- The floating base of a camera gimbal: soft dampers hold it under a drone, and everything else hangs from it, about 0.35 kg.
- Datum: the pan axis; x across, y rearward.
- Four silicone dampers at x ±22, y ±15. Their necks are 6 mm across and grip a 2 mm thickness.
- Two safety posts, 4.2 mm across, come down at x ±23, y 0, with 9 mm washers below. They may touch only if a damper fails; allow 1 mm of sway all round.
- Pan motor below: 35 mm across, four M2.5 threads on a 19 mm circle. Cables drop into its hollow shaft through a bush of 7.9 mm outside diameter.
- A 4.2 mm self-clinching pin, pressed in 22 mm ahead of the axis, limits the pan.
- A 26 × 17 mm controller lies on top, centred at y −23.5. Its lid is 29 mm wide, ends at y −39 and takes 2.2 mm tapping screws at x ±11, y −35.5.
- 100 a year.

The dampers' necks settle the thickness: 2 mm sheet. In 5052 one laser-cut blank does the whole job, with no bends.

The main field is 58 × 42 mm with 6 mm corners, which leaves at least 3 mm of metal outside the damper holes. A tongue 29 mm wide runs forward to y −39 and carries the controller and its lid. Clearance holes of 2.5 mm let the lid's screws come up from below.

The holes for the safety posts are 7.2 mm, so each post has 1.5 mm all round and stays clear in normal flight, while the 9 mm washer still can't pass. The washers have less room: 23 − 4.5 − 17.5 = 1 mm to the motor's rim, and the motor can sit (2.9 − 2.5) / 2 = 0.2 mm off centre on its screws, which leaves 0.8 mm. That misses the 1 mm of sway, so the washers must change to 8 mm ones: 23 − 4 − 17.5 − 0.2 = 1.3 mm, and they still can't pass a 7.2 mm hole. In the middle are an 8 mm hole for the cable bush and four 2.9 mm holes for the motor.

The stop pin is pressed in and has to take a knock, so its 4.2 mm hole is drilled after cutting, for a truer bore than the laser leaves. Then the plate is tumbled and anodised.

CAD program (CadQuery, mm):

```python
"""Gimbal plate."""

import math
import cadquery as cq

SIDES = (-1, 1)
CLEAR_M25 = 2.9
PRESS_HOLE = 4.2
CLEAR_TAPPING = 2.5
ARM_T = 2
ARM_CORNER = 6
ARM_BORE = 8
GIMBAL_PCD = 19
DAMPER_X = 22
DAMPER_Y = 15
DAMPER_NECK = 6
PLATE_W, PLATE_L, PLATE_TONGUE = 58, 42, 39
KEEPER_X = 23
KEEPER_PLAY = 1.5
STOP_R = 22
CONTROLLER_SIZE = (26, 17, 5)
CASE_WALL, CASE_PLAY, CASE_SCREWS = 1.2, 0.3, ((-11, -35.5), (11, -35.5))
CASE_W = CONTROLLER_SIZE[0] + 2 * (CASE_PLAY + CASE_WALL)


def on_diagonals(pcd):
    return [(i * pcd / math.sqrt(8), k * pcd / math.sqrt(8)) for i, k in ((1, 1), (-1, -1), (-1, 1), (1, -1))]


GIMBAL_HOLES = on_diagonals(GIMBAL_PCD)
DAMPERS = [(i * DAMPER_X, k * DAMPER_Y) for i in SIDES for k in SIDES]
KEEPERS = [(s * KEEPER_X, 0) for s in SIDES]

# carries the controller
tongue = (
    cq.Workplane("XY", origin=(0, -PLATE_TONGUE, 0))
    .box(CASE_W, PLATE_TONGUE, ARM_T, centered=(True, False, False))
    .edges("|Z")
    .fillet(2)
)
plate = (
    cq.Workplane("XY")
    .box(PLATE_W, PLATE_L, ARM_T, centered=(True, True, False))
    .edges("|Z")
    .fillet(ARM_CORNER)
    .union(tongue)
)
for spots, d in (
    (DAMPERS, DAMPER_NECK),
    (KEEPERS, PRESS_HOLE + 2 * KEEPER_PLAY),
    ([(0, -STOP_R)], PRESS_HOLE),
    (CASE_SCREWS, CLEAR_TAPPING),
    ([(0, 0)], ARM_BORE),
    (GIMBAL_HOLES, CLEAR_M25),
):
    plate = plate.faces(">Z").workplane(origin=(0, 0, 0)).pushPoints(spots).hole(d)

result = plate
```
